Two upright rods guide the elevator that lowers a wafer cassette past the loading fork. Each machine has two, so 400 a year.

Heights are from the base plate's upper face:

- Base plate: 8 mm thick, with a seat 10 mm wide and 4 mm deep for the rod. An M4 x 12 screw comes up through the remaining 4 mm. One rod of the pair stands in a slot with 0.6 mm of play, here and in the head plate, and is tightened last.
- Head plate: underside at 187 mm, with a 10 mm through hole. A sheet cover lies on its upper face at 192.8 mm.
- Ball bush: for a 10 mm shaft, 55 mm long, travelling 130 mm between 1 mm buffers.

Worst load: the rising platform jams and is held down with an estimated 140 N at its front edge, 201 mm ahead of the rods. Both rods share this. The room is dry, at 18 to 28 °C, and the rods are greased yearly.

Balls run directly on this rod, always along the same lines, and would groove soft steel. So I use hardened shafting, bought ground to 10 mm, and cut it to length. Only the ends are worked.

The length is 196 mm: 4 mm in the base, 187 mm free and 5 mm in the head plate. The rod thus ends 0.8 mm below the head plate's upper face, and cannot lift the cover that lies there.

One end is tapped M4, 11 mm deep; the screw enters it by 8 mm. That end is pulled down into the base. The other is plain, because the head plate only has to hold it sideways. With one fixing, the floating rod can find its place along the bushes before its screw is tightened.

Both ends have a 0.5 mm chamfer, which leads the rod into its seats and past the balls.

In a jam each rod sees at most 140 x 201/2 = 14,070 N mm, or 14,070/98 = 143 MPa, which hardened steel bears easily.

The part in FreeCAD (millimetres):

```python
"""Lift rod. z = 0 is its tapped lower end, 4 mm below the base plate's upper face.

Z_BASE, Z_FLOOR and Z_HEAD are heights above the bench on which the machine stands; Z_FLOOR is the base plate's upper face.
"""

import FreeCAD as App
import Part
from FreeCAD import Vector

M4 = 4
LEAD_IN = 0.5
Z_BASE = 25
BASE_T = 8
Z_FLOOR = Z_BASE + BASE_T
ROD_D = 10
ROD_SEAT = 4
ROD_HEAD = 5
ROD_TAP = 11
Z_HEAD = 220

length = Z_HEAD + ROD_HEAD - Z_FLOOR + ROD_SEAT
d = ROD_D
thread = M4

rod = Part.makeCylinder(d / 2, length)
rod = rod.makeChamfer(LEAD_IN, [e for e in rod.Edges if isinstance(e.Curve, Part.Circle)])
rod = rod.cut(Part.makeCylinder(thread / 2, ROD_TAP))

result = rod
Part.show(result)
```
